Surgeons in wet gloves will wind a chest spreader with this handle, then fold it flat. It hinges on a 10 mm round post by a 5 mm pin that turns in the post and must sit tight and flush in the handle. From the hinge axis, the post's top is 6 mm up, a domed flange comes to 9 mm below, and the surface on which the handle is laid is 20 mm below; it has to swing over the post from one side to the other. Winding takes 6.1 N·m about the post, for which the hand should give well under 100 N, and a strong hand may reach 12 N·m. There is room for 100 mm of length. Yearly need is 1,500, all washed and steam sterilised at 134 °C.

Length sets the hand force: 88 mm from hinge to tip turns 6.1 N·m into 70 N, or 84 N when held 15 mm further in.

The fork's gap is 10.5 mm, 0.25 mm clear of the post on each side. Its slot is 14 mm deep; the post's top corner sweeps only 7.6 mm from the hinge, so the handle passes over it. The eyes are rounded to 4.5 mm radius and clear the flange by 4.5 mm.

From the 19 mm fork the handle narrows to a neck of about 9 x 8 mm, then flares to a 19 mm grip with a crowned end. At 12 N·m the neck sees 136 N x 65 mm / 108 mm³ = 82 MPa, which soft 316 stainless bears, so no hardening is needed.

It is investment cast lying flat, with 0.8 mm edge radii for the glove. The two 5 mm eyes are drilled and reamed in line, then countersunk 0.8 mm deep so that the pin can be peened and dressed flush.

The model, in CadQuery:

```python
"""Handle. The hinge lies on y, and the grip points along +x."""

import cadquery as cq

POST_D = 10
BREAK = 0.3
HANDLE_L = 88
HANDLE_T = 8
EYE_D = 9
FORK_W = 19
FORK_L = 14
FORK_GAP = POST_D + 0.5
FORK_DEPTH = 14
SHOULDER_R = 2
NECK_W = 9
NECK_AT = 23
NECK_R = 18
GRIP_W = 19
GRIP_AT = HANDLE_L - 2.5  # the crowned end begins
GRIP_R = 7
HANDLE_EDGE_R = 0.8
HINGE_D = 5  # cold-drawn wire, snug in the reamed eyes
HEAD_H = 0.8  # peened into a 90 degree countersink
drilled = True

half = [(0, FORK_W / 2), (FORK_L, FORK_W / 2), (NECK_AT, NECK_W / 2), (GRIP_AT, GRIP_W / 2)]
handle = (
    cq.Workplane("XY")
    .polyline(half[::-1] + [(x, -y) for x, y in half])
    .threePointArc((HANDLE_L, 0), half[-1])
    .close()
    .extrude(HANDLE_T / 2, both=True)
)
for x, radius in ((FORK_L, SHOULDER_R), (NECK_AT, NECK_R), (GRIP_AT, GRIP_R)):
    handle = handle.edges("|Z").filter(lambda e: abs(e.Center().x - x) < 0.01).fillet(radius)

slot = cq.Workplane("XY").slot2D(2 * FORK_DEPTH, FORK_GAP).extrude(HANDLE_T, both=True)
handle = handle.cut(slot)
handle = handle.faces("|Z").edges("not <X").fillet(HANDLE_EDGE_R)

eye = (
    cq.Workplane("XZ", origin=(0, -FORK_GAP / 2, 0))
    .circle(EYE_D / 2)
    .extrude((FORK_W - FORK_GAP) / 2)
    .edges("%CIRCLE")
    .chamfer(BREAK)
)
handle = handle.union(eye).union(eye.mirror("XZ"))

if drilled:
    for plane, y in (("XZ", -FORK_W / 2), ("ZX", FORK_W / 2)):
        handle = handle.copyWorkplane(cq.Workplane(plane, origin=(0, y, 0))).cskHole(
            HINGE_D, HINGE_D + 2 * HEAD_H, 90, depth=FORK_W / 2
        )

result = handle
```
